We need a cap for the left end of a folding brake's bed. It closes the hinge and keeps the folding leaf and the hinge liner from sliding out.

All positions are in mm, back and down from the clamp's nose tip at the level of the bed's top. The hinge axis is 5.5 back and 4.5 down. Around it lie the leaf's horn, out to R17.3, and the vinyl liner, out to R21. The leaf ends 1 short of the bed's end.

The bed's end face offers a 3.4 screw port, 5.5 back and 29 down. It also has a three-cornered hollow with corners at 32.5 back and 12 down, 58 and 41, and 42.5 and 41, rounded 1.5, 1.5 and 2.

Sheet lies on the bed's top, so nothing may stand above it. If the brake is carried on end, the leaf and its handles, about 13.5 kg, rest on the cap: 13.5 × 9.81 = 132 N. It lives outdoors, from frost to 45 °C. Yearly need: 400.

Black PA6 suits a face that the leaf's aluminium end rubs against. At 400 a year the cap is milled from plate, which saves a mould.

The cap is a plate 3 mm thick. It reaches over the horn and the liner out to R21, so one part holds both in. Its top edge stays 0.5 below the bed's top, where the sheet cannot catch on it.

A single 4.2 tapping screw goes through a 4.5 hole into the bed's port. One screw alone would let the cap turn, so a peg 5 long enters the three-cornered hollow. The peg follows the hollow's outline with 0.25 play all round, and is milled in one piece with the plate.

CAD program (CadQuery, mm):

```python
"""Left bed cap."""

import cadquery as cq

cap_t = 3
hinge_y = 5.5
bed_front = -13
rear_chamber = [(32.5, -12, 1.5), (58, -41, 1.5), (42.5, -41, 2)]
port_y = hinge_y
port_z = -29
cap_outline = [(-4, -0.5, 2), (28, -0.5, 6), (62, -39, 3), (62, -43, 2), (7, -43, 6), (bed_front, -24.5, 8), (bed_front, -11, 8)]
cap_hole, cap_peg_h, cap_peg_play = 4.5, 5, 0.25


def prism(corners, length, play=0):
    """A prism along X through corners (y, z, radius), drawn in by play."""
    profile = cq.Workplane("YZ").polyline([(y, z) for y, z, _ in corners]).close()
    if play:
        profile = profile.offset2D(-play)
    body = profile.extrude(length)
    for y, z, radius in corners:
        corner = cq.selectors.NearestToPointSelector((length / 2, y, z))
        body = body.edges("|X").edges(corner).fillet(radius - play)
    return body


def make_left_bed_cap():
    """Its origin is on the end of the bed. A screw holds it to the port, and a peg in the rear chamber keeps it from turning."""
    peg = prism(rear_chamber, cap_peg_h, cap_peg_play)
    return (
        prism(cap_outline, -cap_t)
        .pushPoints([(port_y, port_z)])
        .hole(cap_hole)
        .union(peg)
    )


result = make_left_bed_cap()
```
